- Purpose: hold a depth camera in the rounded nose of an outdoor robot and close the gap round it.
- Datum: the middle of the camera's front face, which touches the nose's 335 mm radius.
- Camera: 90 × 25 × 25 mm with round ends; two M3 threads in its back, 45 mm apart and 3.5 mm deep.
- Its USB-C socket is in the left end, 16 mm behind the face. The angled plug needs room out to 66 mm from the middle and leaves to the rear.
- Nose opening: 178 mm wide below the deck, and 174 mm above it with upper corners of radius 12 mm; from 33.5 mm below the datum to 16.5 mm above. Above the deck the nose is set back 7 mm, to a radius of 328 mm.
- Support: a level deck 2 mm below the datum, with M4 threads 76 mm to each side and 41 mm back. It is cut away 172 mm wide to 31 mm behind the datum, and 132 mm wide to 55.5 mm.
- Nothing may stand in view up to 45 degrees off the camera's axis.
- Sun and rain; two a year.

At two a year, a curved front, a fitted pocket and a cable channel in one piece call for printing. I use PETG, which stands weather better than PLA, and print it standing on its flat top face.

The body is 171 × 49 mm, its upper corners bevelled to clear the round ones of the opening. Its front follows the nose's 335 mm radius but stands 4 mm proud; its top slopes back to 3 mm proud of the 328 mm radius. A 45 degree bevel round the camera therefore cuts back everything ahead of the lens.

The pocket is 0.8 mm larger than the camera. Behind it stands a 5.5 mm wall: an M3 × 8 screw through it engages 2.5 mm and cannot bottom in the 3.5 mm thread. A 10 mm high channel runs from the left end of the pocket to the back for the plug.

Two ledges, 8 mm thick and 19.5 mm wide, lie on the deck and take the M4 screws. Between them the back is open for the camera's screws and cable.

The body alone would not close the opening against rain. It leaves 3.5 mm at each side below the deck, 1.5 mm above it, and 5 mm at the upper corners, where a straight bevel faces a radius. A further 0.5 mm stays open over and under the body and at each side of it in the deck, and 0.4 mm round the camera, from where water can reach the plug. So, with the body screwed down, I first fill the side gaps below the deck, the slits under the body and beside it in the deck, and the one round the camera with neutral silicone, struck flush and kept off the camera's glass. It has to be cut before the camera or the body can come out. Then I stick a closed-cell foam strip, 10 × 10 mm, along the body's top, bevels and sides, in one piece down to the deck at both ends. Its front stands 2 mm ahead of the inside of the nose's skin, which presses it back. That skin is only 1.2 mm thick and its edge would land on a square strip, so I first cut the strip's outer front edge back 3 mm at 45 degrees, and wet it so that the skin slides down over it. At the upper corners 5 mm of the strip still lies behind the skin, and 4 mm of that touches it.

The part in CadQuery (millimetres):

```python
"""Camera mount. Its origin is the middle of the camera's face. Foam and silicone close the gaps round it."""

import cadquery as cq

SIDES = (1, -1)  # left, right
CLEAR = {3: 3.4, 4: 4.5, 5: 5.5, 6: 6.6, 8: 9, 16: 16.2}  # holes for screws
NOSE_R = 335  # about the middle of the drive axle
DECK_Z = 295
LEDGE = 7
CAMERA_Z, CAMERA_W, CAMERA_H, CAMERA_DEEP, CAMERA_PITCH = 297, 90, 25, 25, 45
MOUNT_W, MOUNT_Z, MOUNT_TOP, MOUNT_PROUD, MOUNT_BEVEL = 171, 264, 313, 4, 12
MOUNT_BACK, MOUNT_LEDGE, LEDGE_T = 30.5, 50, 8  # behind the camera's face
USB_DEEP, USB_ROOM = 16, 66  # the camera's socket in its left end, and the half width that its plug needs
MOUNT_SCREWS = [(s * 76, -294) for s in SIDES]

low, top, shoulder = MOUNT_Z - CAMERA_Z, MOUNT_TOP - CAMERA_Z, MOUNT_TOP - CAMERA_Z - MOUNT_BEVEL
face = NOSE_R + MOUNT_PROUD

half = [(MOUNT_W / 2, low), (MOUNT_W / 2, shoulder), (MOUNT_W / 2 - MOUNT_BEVEL, top)]
mount = (
    cq.Workplane("XZ", origin=(0, MOUNT_LEDGE, 0))
    .polyline(half + [(-x, z) for x, z in half[::-1]])
    .close()
    .extrude(MOUNT_LEDGE + MOUNT_PROUD)
    .edges("|Y")
    .fillet(2)
)
front = (
    cq.Workplane("XZ", origin=(0, NOSE_R, 0))
    .polyline([(0, low), (face - MOUNT_PROUD, low), (face, low + MOUNT_PROUD), (face, shoulder), (NOSE_R - LEDGE + 3, top), (0, top)])
    .close()
    .revolve(360, (0, 0), (0, 1))
)
mount = mount.intersect(front)

back = cq.Workplane("XY", origin=(0, MOUNT_BACK, DECK_Z - CAMERA_Z))
under = back.box(MOUNT_W, MOUNT_LEDGE, MOUNT_TOP, centered=(True, False, False)).translate((0, 0, -MOUNT_TOP))
between = back.box(2 * USB_ROOM, MOUNT_LEDGE, MOUNT_TOP, centered=(True, False, True))
over = back.box(MOUNT_W, MOUNT_LEDGE, MOUNT_TOP, centered=(True, False, False)).translate((0, 0, LEDGE_T))
mount = mount.cut(under).cut(between).cut(over)  # the ledges lie on the deck

camera = (
    cq.Workplane("XZ", origin=(0, CAMERA_DEEP, 0))
    .slot2D(CAMERA_W + 0.8, CAMERA_H + 0.8)
    .extrude(MOUNT_LEDGE)
)
proud = MOUNT_PROUD + 1
bevel = (  # the bevel round the camera
    cq.Workplane("XZ")
    .slot2D(CAMERA_W + 0.8, CAMERA_H + 0.8)
    .workplane(offset=proud)
    .slot2D(CAMERA_W + 0.8 + 2 * proud, CAMERA_H + 0.8 + 2 * proud)
    .loft(ruled=True)
)
mount = mount.cut(camera).cut(bevel)

usb_w = USB_ROOM - CAMERA_W / 2 + 4
usb = cq.Workplane("XY", origin=(USB_ROOM - usb_w, USB_DEEP - 8, 0)).box(
    usb_w, MOUNT_LEDGE, 10, centered=(False, False, True)
)
mount = mount.cut(usb)  # for the angled USB-C plug

camera_screws = (
    cq.Workplane("XZ")
    .pushPoints([(s * CAMERA_PITCH / 2, 0) for s in SIDES])
    .circle(CLEAR[3] / 2)
    .extrude(-MOUNT_LEDGE)
)
mount_screws = (
    cq.Workplane("XY", origin=(0, NOSE_R, 0))
    .pushPoints(MOUNT_SCREWS)
    .circle(CLEAR[4] / 2)
    .extrude(MOUNT_LEDGE, both=True)
)
mount = mount.cut(camera_screws).cut(mount_screws)

result = mount
```
